A teapot's folding handle turns on two of these pins, 600 a year, and must stay at whatever angle the user leaves it. From outside inward each pin passes a wave washer (2.7 mm bore, 6 mm across, 0.7 mm high as fitted), a fixed ear 2.5 mm thick and the handle's tab, also 2.5 mm. The washer lies in a recess 6.6 mm across and 0.5 mm deep in the ear's outer face. Both eyes are 2.5 mm. Behind the tab there is about 7 mm of free space before the pot's neck. Lifting puts 25 N across the pin where ear and tab meet, and up to 6 N along it. The pin is fitted last, into plated parts that can't be heated again, and its outer end is in full view.

Heat is ruled out, and hammering a tail over would make the friction hard to set. So I use a split tail: two legs, 2 mm long with a 0.4 mm slit between them, spread with wedge pliers until the handle just holds.

The rivet is turned and slit from nickel silver, which can be bent cold. Opened by 55°, the legs reach 2.8 mm from the centre, well over the eye's 1.25 mm edge, and stand 2 mm behind the tab.

The shank is 2.3 mm, solid for 5.2 mm: the two plates plus the 0.2 mm by which the washer stands out of its recess. In shear, 25 N on 4.15 mm² is about 6 MPa.

The domed head is 9.5 mm across and 2.3 mm high, so it covers the recess and the washer.

CAD program (CadQuery, mm):

```python
"""Pivot rivet. A split rivet, as set: its legs are driven open over the edge of the tab's eye."""

import math

import cadquery as cq

PLATE = 2.5
HEAD_D, HEAD_H, HEAD_RIM, HEAD_GAP = 9.5, 2.3, 0.3, 0.2
EYE_D, SHANK_R, GRIP = 2.5, 1.15, 2 * PLATE + HEAD_GAP
SLIT, LEG_L, LEG_SPREAD = 0.4, 2, 55


def rivet_body(length):
    """Head and shank; the head bears on z = 0."""
    rise = HEAD_H - HEAD_RIM
    dome_r = ((HEAD_D / 2) ** 2 + rise**2) / (2 * rise)
    half = math.asin(HEAD_D / 2 / dome_r) / 2
    dome_mid = (dome_r * math.sin(half), HEAD_H - dome_r * (1 - math.cos(half)))
    return (
        cq.Workplane("XZ")
        .moveTo(0, HEAD_H)
        .lineTo(0, -length)
        .lineTo(SHANK_R, -length)
        .lineTo(SHANK_R, 0)
        .lineTo(HEAD_D / 2, 0)
        .lineTo(HEAD_D / 2, HEAD_RIM)
        .threePointArc(dome_mid, (0, HEAD_H))
        .close()
        .revolve(360, (0, 0), (0, 1))
    )


def rivet_leg():
    y = math.sqrt(SHANK_R**2 - (SLIT / 2) ** 2)
    return (
        cq.Workplane("XY", origin=(0, 0, -GRIP))
        .moveTo(SLIT / 2, -y)
        .threePointArc((SHANK_R, 0), (SLIT / 2, y))
        .close()
    )


bend = rivet_leg().revolve(LEG_SPREAD, (EYE_D / 2, 0), (EYE_D / 2, -1))
tip = (
    rivet_leg()
    .extrude(-LEG_L)
    .rotate((EYE_D / 2, 0, -GRIP), (EYE_D / 2, -1, -GRIP), LEG_SPREAD)
)
leg = bend.union(tip)

result = rivet_body(GRIP).union(leg).union(leg.mirror("YZ"))
```
